- This is the inner leg of a fixed front wheel fork on a yard cart; the fork's other leg and top are one folded piece.
- Heights are from the floor. The underside of the fork's top plate is at 244 mm, the axle at 100 mm.
- Axle: M12 bolt, clamped across a hub sleeve 64 mm long that sits between the legs.
- Wheel: 200 mm diameter, 52 mm wide.
- Along the cart, the fork's top reaches 40 mm ahead of and behind the axle. A frame tube ends right behind it.
- Load: up to 2.4 kN on the wheel, shared by two legs, plus knocks from 10 mm door sills.
- Needed: 3,000 a year.

A flat plate does this job: it hangs from the fork's top and holds one end of the axle. I cut it by laser from 6 mm S235, weld it on and paint it with the frame.

It is 80 mm wide, the full length of the fork's top, which gives the longest possible weld against sideways knocks. It is 166 mm high, from 244 mm down to 78 mm above the floor. That leaves about 16 mm of metal under the 12.5 mm axle hole. The load is small: 1,200 N on 12 x 6 mm is 17 MPa of bearing pressure.

The two lower corners are rounded to 10 mm. The hole is on the centreline but far from mid-height, so the plate must go into the jig with its rounded end down.

The model, in CadQuery:

```python
"""Fork cheek."""

import cadquery as cq

RAIL_H = 40
RAIL_Z = 270
PLATE_T = 6
BASE_LOW = RAIL_Z - RAIL_H / 2
FORK_L = 80
FORK_LOW = 78
CORNER_R = 10
AXLE_HOLE = 12.5
WHEEL_R = 100

top = BASE_LOW - PLATE_T

cheek = (
    cq.Workplane("XZ", origin=(0, 0, FORK_LOW))
    .rect(FORK_L, 2 * (top - FORK_LOW))
    .extrude(PLATE_T / 2, both=True)
    .intersect(
        cq.Workplane("XY", origin=(0, 0, FORK_LOW))
        .box(FORK_L, PLATE_T, top - FORK_LOW, centered=(True, True, False))
    )
) if False else (
    cq.Workplane("XY", origin=(0, 0, FORK_LOW))
    .box(FORK_L, PLATE_T, top - FORK_LOW, centered=(True, True, False))
    .edges("|Y and <Z")
    .fillet(CORNER_R)
    .cut(
        cq.Workplane("XZ", origin=(0, 0, WHEEL_R))
        .circle(AXLE_HOLE / 2)
        .extrude(PLATE_T, both=True)
    )
)

result = cheek
```
